In a robot's forearm drive, a 20-tooth motor pinion turns an idler of 64 teeth, module 1, 20° pressure angle, and the idler turns this gear, which must run 1.6 times slower than the motor. Its axis is 48 mm from the idler's. It sits on a 15 mm shaft with a 5 × 5 × 12 key, against the inner ring (23 mm across) of a ball bearing. From that ring's face the idler's teeth reach from 3 to 12 mm, and the shaft ends at 13.5 with an M5 thread for a clamping washer. The motor's peak of 2.55 N m reaches it as 4.1 N m, at up to 3,200 rpm, reversing constantly, in grease. 300 pieces a year.

Ratio and centre distance leave one answer: 32 teeth of module 1. The tooth force at the peak is 4.08 / 0.016 = 255 N, which on the idler's 9 mm face makes about 80 MPa at the root. Wear under constant reversing matters more, so it is 42CrMo4, hobbed and then induction-hardened.

Grinding such small teeth would cost more than the gear, so hardening distortion is allowed for by thinning each tooth 0.04 mm. Only the bore is ground.

The teeth run from 2 to 13 mm, one more than the idler's at each end, so a small axial error costs no contact. The hub is 14 mm long, half a millimetre beyond the shaft, so the washer clamps the gear and not the shaft's end. At 22.5 mm across it touches only the bearing's inner ring. The keyway lies under a tooth, where the rim is thickest.

CAD program (FreeCAD, mm):

```python
"""J4 wheel."""

import math

import FreeCAD as App
import Part
from FreeCAD import Vector

KEY = (5, 2.3)  # DIN 6885: width, depth in the hub

# Teeth from low to high on a hub about z; a tooth and the keyway point along +x
module = 1
teeth = 32
low, high = 2, 13
bore = 15
hub, hub_low, hub_high = 22.5, 0, 14
backlash = 0.04
edge = 0.3  # chamfer of the square edges
tip = module * (teeth + 2)


def polar(radius, angle):
    return Vector(radius * math.cos(math.radians(angle)), radius * math.sin(math.radians(angle)), 0)


def involute_outline():
    pitch = module * teeth / 2
    base, root, top = pitch * math.cos(math.radians(20)), pitch - 1.25 * module, tip / 2 + 0.05

    def half(r):
        roll = math.acos(min(base / r, 1))
        return math.degrees((math.pi * module / 2 - backlash) / (2 * pitch) + math.tan(math.radians(20)) - math.radians(20) - math.tan(roll) + roll)

    edges = []
    for k in range(teeth):
        at, after = 360 * k / teeth, 360 * (k + 1) / teeth
        up, down = ([polar(r, at + side * half(r)) for r in (base, (base + top) / 2, top)] for side in (-1, 1))
        gap = [down[0], polar(root, at + half(root)), polar(root, after - half(root)), polar(base, after - half(base))]
        edges += [Part.Arc(*up).toShape(), Part.LineSegment(up[2], down[2]).toShape(), Part.Arc(*down[::-1]).toShape()]
        edges += [Part.LineSegment(p, q).toShape() for p, q in zip(gap, gap[1:])]
    return Part.Wire(edges)


# Turned blank, with the square edges broken
r, h, t = bore / 2, hub / 2, tip / 2
side = [
    (r, hub_low + edge), (r + edge, hub_low),
    (h - edge, hub_low), (h, hub_low + edge),
    (h, low),
    (t - edge, low), (t, low + edge),
    (t, high - edge), (t - edge, high),
    (h, high),
    (h, hub_high - edge), (h - edge, hub_high),
    (r + edge, hub_high), (r, hub_high - edge),
]
profile = Part.Face(Part.makePolygon([Vector(u, 0, v) for u, v in side + side[:1]]))
blank = profile.revolve(Vector(0, 0, 0), Vector(0, 0, 1), 360)
blank.rotate(Vector(0, 0, 0), Vector(0, 0, 1), 180 / teeth)  # seam in a tooth gap

# Tooth gaps, cut from a ring that runs past both sides of the rim
length = high - low + 2
toothed = Part.Face(involute_outline()).extrude(Vector(0, 0, length))
toothed.translate(Vector(0, 0, low - 1))
gaps = Part.makeCylinder(tip / 2 + 3, length, Vector(0, 0, low - 1)).cut(toothed)
wheel = blank.cut(gaps)

# The keyway of the hub along +x
width, depth = KEY
keyway = Part.makeBox(bore / 2 + depth, width, hub_high - hub_low, Vector(0, -width / 2, hub_low))
wheel = wheel.cut(keyway)

result = wheel
Part.show(result)
```
